- Fixes a tool rack's upright to a station's table.
- Datum: the middle of the upright's lower end. The upright is 190 mm wide in x and 16 mm thick in y. It may stand up to 15 mm above the table, and has M6 threads in its end at x = −70, 0 and 70.
- Table: 15 mm thick, with M8 threads at x = ±60, y = 30. Its front edge is at y = −12; behind, there is free room to y = 60.
- The upright is joined to this part first; the pair is then bolted down from above.
- Load: two 2 kg tools hang 53 mm in front of the datum, with nothing behind to balance them.
- The robot returns to taught places on the rack, so it mustn't rock. 10 a year.

The table ends just in front of the upright, so the foot reaches backward: 190 x 50 mm, from y = −8 to 42. The tools' 39 N tries to tip it over its front edge, with a lever of 45 mm. The table bolts, 38 mm behind that edge, hold it with 39 x 45 / 38 = 46 N between them.

Three M6 screws come up from below into the upright. They are countersunk, so the underside stays flat on the table.

The two M8 bolts have counterbores 4 mm deep, which leave 8 mm under their heads. They are 22 mm behind the upright's face, with room for a key.

The block is 12 mm thick, in 6061. It is milled, so that the face under the upright and the face on the table are parallel, then tumbled.

CAD program (CadQuery, mm):

```python
"""Rack foot. z = 0 is its underside, on the table; the brief's datum, the upright's lower end, is at z = 12."""

import cadquery as cq

CLEARANCE = {2.5: 2.9, 3: 3.4, 4: 4.5, 5: 5.5, 6: 6.6, 8: 9, 10: 11, 12: 13.5}
CAP_HEAD = {2.5: 4.5, 3: 5.5, 4: 7, 5: 8.5, 6: 10, 8: 13, 10: 16, 12: 18}
SUNK_HEAD = 2.24  # ISO 10642, in thread diameters
RACK_W = 190
RACK_Y = -343
RACK_T = 16
RACK_FOOT = 50
RACK_PLATE_T = 12
RACK_SCREWS = (-70, 0, 70)
RACK_FOOT_SCREWS = (-60, 60)

RACK_BOLT_Y = RACK_Y + RACK_FOOT - 20

foot = (
    cq.Workplane("XY", origin=(0, -RACK_T / 2, 0))
    .box(RACK_W, RACK_FOOT, RACK_PLATE_T, centered=(True, False, False))
    .faces("<Z")
    .workplane(origin=(0, 0, 0))
    .pushPoints([(x, 0) for x in RACK_SCREWS])
    .cskHole(CLEARANCE[6], SUNK_HEAD * 6, 90)
    .faces(">Z")
    .workplane(origin=(0, 0, RACK_PLATE_T))
    .pushPoints([(x, RACK_BOLT_Y - RACK_Y) for x in RACK_FOOT_SCREWS])
    .cboreHole(CLEARANCE[8], CAP_HEAD[8] + 1, 4)
)

result = foot
```
